A spraying drone stands on four tubular legs, and this part fixes the front left one under the frame's flat underside. Take as datum the point where the leg's axis meets that underside. From there the leg runs down along forward 0.38, outboard 0.18, down 0.91; it is a 30 mm tube whose top end lies 14.8 mm down the axis, with an M5 bolt across it, fore and aft, at 48 mm. The frame offers two M5 threads, 29 and 51 mm inboard of the datum and 2 mm aft. A hard landing sends 920 N up the leg, while a brace lower down holds it against spreading. Expect rain, washing and farm chemicals, and 20,000 pieces a year.

The leg meets the frame at a compound angle, which moulding gives without any angled machining. I use PA6-GF30 and pull the mould along the leg, so the bore and the outer sleeve are both drafted that way.

The sleeve reaches 62 mm down the axis. Its bore is 30.1 mm wide at the top, below a 3 mm web, and widens to 31.1 mm at its mouth. The cross bolt bears on about 3.7 mm of nylon at each side, so 920 N gives 920 / (2 x 5 x 3.7) = 25 MPa; after 0.8 mm of movement the leg's end meets the web and shares the load.

A 4 mm flange lies against the frame, and two gussets about 3 mm thick tie it to the sleeve on either side of the screws. Nylon creeps under a tight screw, so the holes are drilled to 7.5 mm for steel sleeves that carry the preload.

CAD program (CadQuery, mm):

```python
"""Leg socket front left. z runs up the leg, y inboard."""

from math import atan2, radians, tan
import cadquery as cq

DRAFT = 0.6
FRAME_SLOPE, FRAME_Z = 11, 536
FRAME = cq.Location((0, 0, FRAME_Z), (0, 1, 0), -FRAME_SLOPE)
BOX_H = 55
BOX_TOP = BOX_H / 2
CROSS_X, CROSS_END = -345, 156
SPIGOT_HOLES = (15, 37)
SKID_D = 26
SKID_Y = 250
SKID_LEAN = 10.5
SKID = [(-336, 436), (-404, 95)]
LEG_D = 30
LEG_GAP = 14
SOCKET_L, SOCKET_BOLT, SOCKET_FLAT = 62, 48, 19.2
SOCKET_GUSSET = [(16.6, 2), (16.6, 13), (18.2, 23), (18.2, 68)]  # it steps out to let the screws in
LIMITER = (7.5, 5.5, 4)  # steel sleeves carry the screws' preload through a socket's flange


def pad(w, h, r, z0, z1, draft, y=0.0):
    """A rounded block from z0 to z1; with draft it narrows toward z1."""
    inset = abs(z1 - z0) * tan(radians(draft))
    first, last = [
        cq.Sketch().rect(w - 2 * i, h - 2 * i).vertices().fillet(r - i).moved(cq.Location((0, y, z)))
        for i, z in ((0, z0), (inset, z1))
    ]
    return cq.Workplane("XY").placeSketch(first, last).loft(ruled=True)


def post(d, z0, z1, draft, plane="XZ"):
    """A round boss or hole of diameter d at z0; with draft it narrows toward z1."""
    end_r = d / 2 - abs(z1 - z0) * tan(radians(draft))
    return (
        cq.Workplane(plane)
        .polyline([(0, z0), (d / 2, z0), (end_r, z1), (0, z1)])
        .close()
        .revolve(360, (0, 0, 0), (0, 1, 0))
    )


def gusset(inset):
    """Corners of a gusset, moved inward by inset."""
    (x0, y0), (x1, y1), (x2, y2), (x3, y3) = SOCKET_GUSSET
    w = 2.1 - inset
    bend = inset * tan(atan2(x2 - x1, y2 - y1) / 2)
    return [
        (x0 + w, y0 + inset), (x1 + w, y1 + bend), (x2 + w, y2 + bend), (x3 + w, y3 - inset),
        (x3 - w, y3 - inset), (x2 - w, y2 - bend), (x1 - w, y1 - bend), (x0 - w, y0 + inset),
    ]


def spot(at, x=0.0, y=0.0, z=0.0):
    return cq.Vector(*(at * cq.Location((x, y, z))).toTuple()[0])


def way(at, x=0.0, y=0.0, z=1.0):
    return (spot(at, x, y, z) - spot(at)).normalized()


side = -1
skid = cq.Location((0, side * SKID_Y, SKID_D / 2), (1, 0, 0), side * SKID_LEAN)

# Origin at the skid's last corner, z up the leg, y toward the other skid
top, low = SKID
up = way(skid, top[0] - low[0], 0, top[1] - low[1])
knee = cq.Location(
    cq.Plane(origin=spot(skid, low[0], 0, low[1]), xDir=cq.Vector(0, -side, 0).cross(up), normal=up)
)

# From the knee to the underside of the frame
leg = FRAME.inverse * knee
leg_reach = (-BOX_TOP - spot(leg).z) / way(leg).z
leg_socket = knee * cq.Location((0, 0, leg_reach))

# The frame's underside in the socket's coordinates, with the origin under the cross tube's end
seat = leg_socket.inverse * FRAME * cq.Location((CROSS_X, side * CROSS_END, -BOX_TOP))
underside = cq.Workplane(cq.Plane(seat))

# flange
body = pad(46, 93, 8, 30, -40, DRAFT, y=25.5).intersect(
    underside.workplane(offset=-4).rect(400, 400).extrude(44)
)
body = body.union(post(LEG_D + 9.2, 30, -SOCKET_L, DRAFT, "YZ"))

# seats of the bolt and its nut
body = body.union(pad(2 * SOCKET_FLAT - 0.3, 11, 1, -SOCKET_BOLT - 8, 30, -DRAFT))

# gussets
gusset_h = 30 + SOCKET_L
gussets = (
    cq.Workplane("XY", origin=(0, 0, 30))
    .polyline(gusset(0))
    .close()
    .workplane(offset=-gusset_h)
    .polyline(gusset(gusset_h * tan(radians(DRAFT))))
    .close()
    .loft(ruled=True)
    .intersect(
        cq.Workplane(cq.Plane(origin=(0, 8, 20 - SOCKET_L), xDir=(1, 0, 0), normal=(0, -0.7, 1)))
        .rect(400, 400)
        .extrude(200)
    )
    .mirror("YZ", union=True)
)
body = body.union(gussets)

body = body.intersect(underside.workplane(offset=-200).rect(400, 400).extrude(200))
body = body.cut(post(LEG_D + 0.1, -LEG_GAP, -SOCKET_L, -DRAFT))
body = body.cut(post(LEG_D + 0.1, 3 - LEG_GAP, 30, -DRAFT))

# depth is to the drill's point
r, depth = LIMITER[0] / 2, 8
drill = (
    cq.Workplane("XZ")
    .polyline([(0, 0), (r, 0), (r, 0.6 * r - depth), (0, -depth)])
    .close()
    .revolve(360, (0, 0, 0), (0, 1, 0))
)
for k in SPIGOT_HOLES:
    body = body.cut(cq.Workplane(obj=drill.val().moved(seat * cq.Location((0, -side * k, 0)))))

body = body.cut(cq.Workplane("YZ", origin=(-25, 0, -SOCKET_BOLT)).circle(5.5 / 2).extrude(50))

result = body
```
